Water vessel for one end of a window cleaning robot that works in any attitude on upright glass. x = 0 is the robot's middle, y runs outward from its centre, z up from the glass.

1. Hold at least 60 mL of water with glass cleaner, without leaking.
2. Room: x ±64, y 67 to 103.6, z 15.8 to 45 mm.
3. A lid lies on the rim at z = 45, over 120 x 27 mm (y 67 to 94). Its tongue, 116.6 x 23.6 mm outside, enters by 1.5 mm. The lid carries the vessel. Three fingers under it, at x = 0 and ±38.5 and y 69.1 to 72.4, reach down to z = 35 and keep the wicks' springs from rising.
4. Three atomiser discs at x = 0 and ±38.5, y = 98.3, z = 29.7, leaning 15 degrees toward the glass. Each sits in a rubber ring, 18.4 mm across and 3.2 mm thick, and has a lead that leaves upward.
5. A spray cup, 18.4 mm across, presses on each ring. Its two ears, 5.6 mm wide, are screwed (2.2 mm) at ±12.6 mm beside the disc's centre and 1.5 mm below it, bearing at y = 100.
6. A felt wick, 8 mm across, feeds each disc along y, 1.55 mm above its centre. A 7 mm spring behind it bears at y = 68.8. A felt mat, 114 x 25.6 x 3 mm, hangs on the three wicks at y 74.6 to 77.6, z 17.7 to 43.3, to bring them water in any attitude.

Yearly need: 100,000.

An open cup suits both the mould and the lid: the core draws upward, and the lid is welded on afterwards. ABS welds well and is stiff at 1.6 mm. The inside, on average 116.5 x 23.5 x 27.4 mm, holds nearly 75 mL, so felt and ribs can take their share.

The three disc sockets stand out from the front wall to y = 103.2, and one slide forms them. Each has a floor that leans 15 degrees, parallel to its disc, so the rubber ring is squeezed evenly. Inside, four ribs guide the wick with 0.4 mm of play on each side and let water pass between them.

Notches take the cup's ears, which therefore fit one way up only. Their screw holes are 5.5 mm deep and end before the tank's wall, so they cannot leak. A slot at the top of each socket lets the disc's lead out.

On the back wall, three ribs cradle each wick's spring from below and from both sides. It can be dropped in from above before the lid goes on.

One need is missed: with the sockets up, water lies on the back wall, and the last 5.5 mm of it, about 17 mL, touches neither wicks nor mat. The mat must get two felt pads, 10 x 20 x 6 mm, sewn to its back between the cradles, so that they reach the wall. They take 2.4 mL at most.

CAD program (build123d, mm):

```python
"""Tank."""

import math
from functools import cache
from build123d import *

THIN = 1.6
DRAFT = 0.7
THIN_R = THIN / 2
SMALL_PILOT = 1.8
SMALL_BOSS = 4.6
NOZZLE_XS = (-38.5, 0, 38.5)
NOZZLE_Z = 29.7
NOZZLE_HOLE = 18.5
TANK_L, TANK_Y, TANK_Z = 120.0, (67.0, 94.0), (16.0, 45.0)  # 75 mL
SOCKET_Y = 103.2
DISC_Y = 98.3
SPRAY_TILT = 15.0
NOZZLE_SCREWS, NOZZLE_EAR_W, NOZZLE_EAR_Z = [(12.6, -1.5), (-12.6, -1.5)], 5.6, (1.7, 3.4)  # in the nozzle's frame
DISC_T = 0.7
DISC_LEAD_Z = 2.6
SEAT_T = 3.2
WICK_D, WICK_L, WICK_TIP_R, WICK_PRESS = 8.0, 24.0, 6.0, 0.1
WICK_UP = WICK_TIP_R * math.sin(math.radians(SPRAY_TILT))  # so its dome meets the middle of the leaning disc
WICK_Y = DISC_Y - DISC_T / 2 + WICK_PRESS + WICK_TIP_R * (1 - math.cos(math.radians(SPRAY_TILT))) - WICK_L
WICK_SPRING_Y, CRADLE_L = 68.8, 3.6
WICK_SPRING = dict(wire=0.3, outer=7.0, active_coils=3, free_length=11.0, fitted_length=round(WICK_Y - WICK_SPRING_Y, 1))


def tan(degrees):
    return math.tan(math.radians(degrees))


def polar(radius, degrees):
    return radius * math.cos(math.radians(degrees)), radius * math.sin(math.radians(degrees))


def rounded(z, length, width, radius, at=(0, 0)):
    """A rectangle with round corners at height z."""
    with BuildSketch(Plane.XY.offset(z)) as sketch:
        with Locations(at):
            RectangleRounded(length, width, radius)
    return sketch.sketch


def stadium(z, length, width, at=(0, 0)):
    with BuildSketch(Plane.XY.offset(z)) as sketch:
        with Locations(at):
            SlotOverall(length, width)
    return sketch.sketch


def drafted(sketch, height, mode=Mode.ADD, draft=DRAFT):
    """Extrudes along z, up or down, narrowing away from the sketch."""
    return extrude(sketch, abs(height), dir=(0, 0, math.copysign(1, height)), taper=draft, mode=mode)


def cones(places, z0, d0, z1, d1, mode=Mode.ADD):
    (z0, d0), (z1, d1) = sorted([(z0, d0), (z1, d1)])
    with Locations(*[(x, y, (z0 + z1) / 2) for x, y in places]):
        if d0 == d1:
            return Cylinder(d0 / 2, z1 - z0, mode=mode)
        return Cone(d0 / 2, d1 / 2, z1 - z0, mode=mode)


def posts(places, root, tip, d, draft=DRAFT):
    """Round posts, d across at their tips."""
    return cones(places, root, d + 2 * abs(tip - root) * tan(draft), tip, d)


def ribs(lines, root, tip, thickness=1.2):
    """Straight ribs, each between two points."""
    with BuildSketch(Plane.XY.offset(root)) as sketch:
        for (x0, y0), (x1, y1) in lines:
            with Locations(((x0 + x1) / 2, (y0 + y1) / 2)):
                Rectangle(math.hypot(x1 - x0, y1 - y0), thickness + 2 * abs(tip - root) * tan(DRAFT), rotation=math.degrees(math.atan2(y1 - y0, x1 - x0)))
    return drafted(sketch.sketch, tip - root)


def level_edges(part, z):
    """The edges of the flat faces at height z."""
    return part.faces().filter_by(Plane.XY).filter_by_position(Axis.Z, z - 0.01, z + 0.01).edges()


def inside_corners(part):
    """The edges at which two faces meet in a sharp inside corner."""
    sides, corners = {}, ShapeList()
    for face in part.faces():
        for edge in face.edges():
            sides.setdefault(edge, []).append(face)
    for edge, faces in sides.items():
        first, second = (face.normal_at(edge @ 0.5) for face in (faces[0], faces[-1]))
        if first.cross(edge % 0.5).dot(second) > 0.3:
            corners.append(edge)
    return corners


def roots(part, z):
    """The inside corners that lie level at height z."""
    return ShapeList(e for e in inside_corners(part) if abs((e @ 0).Z - z) + abs((e @ 0.5).Z - z) < 0.01)


CENTRE = [(0, 0)]


def tank_outline(z, inset=0.0):
    return rounded(z, TANK_L - 2 * inset, TANK_Y[1] - TANK_Y[0] - 2 * inset, 4 - inset, (0, sum(TANK_Y) / 2))


def nozzle_plane(x):
    """The frame of a nozzle: z points outward from the middle of its disc, y points up."""
    return Plane((x, DISC_Y, NOZZLE_Z), x_dir=(-1, 0, 0), z_dir=(0, 1, 0))


DISC_TILT = Rot(SPRAY_TILT, 0, 0)


def slant_cut(offset, keep):
    """Cuts parallel to the disc, which leans toward the glass."""
    split(bisect_by=Plane(DISC_TILT).offset(offset), keep=keep)


def nozzle_ears(z, grown=0.0):
    """They lie below the nozzle's middle, so that it goes in one way up only."""
    (x, y), _ = NOZZLE_SCREWS
    return stadium(z, 2 * x + NOZZLE_EAR_W + 2 * grown, NOZZLE_EAR_W + 2 * grown, (0, y))


@cache
def tank_socket():
    """A socket for one disc, in the nozzle's frame.."""
    root, mouth, ear_z = TANK_Y[1] - DISC_Y - 1, SOCKET_Y - DISC_Y, NOZZLE_EAR_Z[0]
    with BuildPart() as guides:
        ribs([[(x, y + WICK_UP) for x, y in (polar(WICK_D / 2 + 0.4, a), polar(9, a))] for a in range(45, 360, 90)], root - 2.5, 1)
    with BuildPart() as passage:
        cones(CENTRE, mouth, 13.4, root - 2, 13)
        add(guides.part, mode=Mode.SUBTRACT)
    with BuildPart() as room:
        cones(CENTRE, mouth, NOZZLE_HOLE + 0.1, root - 1, NOZZLE_HOLE - 0.15)
        slant_cut(-SEAT_T / 2, Keep.TOP)
        # the wick slides between four ribs
        add(passage.part)
        # notches and pilots for the nozzle's ears, and the way out for the disc's lead
        drafted(nozzle_ears(mouth, 0.15), ear_z - mouth)
        cones(NOZZLE_SCREWS, ear_z, SMALL_PILOT, ear_z - 5.5, SMALL_PILOT - 0.1)
        drafted(rounded(mouth, 2.2, 6, 0.5, (0, NOZZLE_HOLE / 2)), DISC_LEAD_Z - 0.8 - mouth)
    with BuildPart() as tube:
        posts(CENTRE, root, mouth, NOZZLE_HOLE + 2.8)
        posts(NOZZLE_SCREWS, root, ear_z, SMALL_BOSS + 0.4)
    return tube.part, room.part


@cache
def make_tank():
    (bottom, top), (tube, room) = TANK_Z, tank_socket()
    spring_z, reach, cradle = NOZZLE_Z + WICK_UP, WICK_SPRING["outer"] / 2 + 0.15, (TANK_Y[0] + 1, WICK_SPRING_Y + CRADLE_L)
    with BuildPart() as tank:
        drafted(tank_outline(top), bottom - top)
        fillet(level_edges(tank, bottom), THIN_R + THIN)
        with Locations(*[Location(nozzle_plane(x)) for x in NOZZLE_XS]):
            add(tube)
            add(room, mode=Mode.SUBTRACT)
        drafted(tank_outline(top, THIN), bottom + THIN - top, Mode.SUBTRACT)
        fillet(roots(tank, bottom + THIN), THIN_R)
        # three ribs on the back wall cradle each wick's spring
        ribs([[(x + side * (reach + 0.6), y) for y in cradle] for x in NOZZLE_XS for side in (1, -1)], bottom + 1, spring_z + reach, 1.0)
        ribs([[(x, y) for y in cradle] for x in NOZZLE_XS], bottom + 1, spring_z - reach, 1.0)
    return tank.part


result = make_tank()
```
